A robot's open torso has two upright posts in front, and it carries an arm on each side. A front piece must tie the posts together against sideways racking and give a flat ground for a stuck-on sign.

- Posts: 35 mm square, centred at x ±57.5, 371 mm tall. Heights below are from their foot.
- Threads in each post's front: M4 at 58 and 353, and a pair of M3 at 21, 8 mm either side of the post's middle.
- The torso's side faces are at x ±80. A sloping hood starts at 373.
- The sign is a 3 mm sheet, 166 mm wide, covering heights 30 to 373. Nothing may stand up under it.
- Sideways jolt of the loaded arms: 150 N at shoulder height.
- Quantity: two a year.

A flat plate is stiff in its own plane, which is what racking asks for. It is 160 × 372 mm, laser-cut from 3 mm 5052-H32 and powder-coated, and it ends 1 mm below the hood.

Under the sign the M4 screws are countersunk flush. The M3 pairs sit below the sign and have plain holes for button heads.

Three windows, 84 × 90 mm with 10 mm corners, take 0.18 kg out of 0.48 kg, and the sign hides them. They leave a 38 mm strip along each post, and bridges of 15 mm between them tie the two strips together. Let each strip take half of the 150 N. If the bridges gave no help, a strip would bend over all 300 mm of windows: 75 × 150 / 722 = 16 MPa. If they held the strips fully, each bridge would take 75 × 105 = 7875 N mm at the strip's middle. At the window's edge that is 7875 × 42 / 61 = 5420 N mm, or 5420 / 112.5 = 48 MPa. The sheet yields at about 160 MPa, so the windows cost no useful strength.

CAD program (CadQuery, mm):

```python
"""Torso front. y is the height above the floor, with the posts' feet at 362; z = 0 lies on the posts."""

import cadquery as cq

CLEAR = {2: 2.4, 2.5: 2.9, 3: 3.4, 4: 4.5, 5: 5.5, 6: 6.6, 8: 9, 10: 11}  # clearance holes
SUNK_HEAD = 2.24  # ISO 10642, times the thread
TORSO_HALF = 80
SIDE_T = 5
TORSO_KNEE = 735
TORSO_INNER = TORSO_HALF - SIDE_T
POST = 35
POST_Z = (362, 733)
FRONT_T = 3
FRONT_SCREW_Z = (420, 715)
FRONT_FOOT_Z, FRONT_FOOT_PITCH = 383, 16  # a pair of screws into each post, below the sign


def grid(xs, ys):
    return [(x, y) for x in xs for y in ys]


def both(v):
    return (-v, v)


FRONT_SCREWS = grid(both(TORSO_INNER - POST / 2), FRONT_SCREW_Z)
FRONT_FOOT_SCREWS = [(x + dx, FRONT_FOOT_Z) for x, dx in grid(both(TORSO_INNER - POST / 2), both(FRONT_FOOT_PITCH / 2))]

windows = (
    cq.Workplane("XY")
    .pushPoints([(0, a + 90 / 2) for a in (410, 515, 620)])
    .box(2 * 42, 90, FRONT_T, centered=(True, True, False))
    .edges("|Z")
    .fillet(10)
)

front = (
    cq.Workplane("XY", origin=(0, POST_Z[0], 0))
    .box(2 * TORSO_HALF, TORSO_KNEE - 1 - POST_Z[0], FRONT_T, centered=(True, False, False))
    .edges("|Z")
    .fillet(2)
    .cut(windows)
    .faces(">Z")
    .workplane(origin=(0, 0, 0))
    .pushPoints(FRONT_FOOT_SCREWS)
    .hole(CLEAR[3])
    .faces(">Z")
    .workplane(origin=(0, 0, 0))
    .pushPoints(FRONT_SCREWS)
    .cskHole(CLEAR[4], SUNK_HEAD * 4, 90)
)

result = front
```
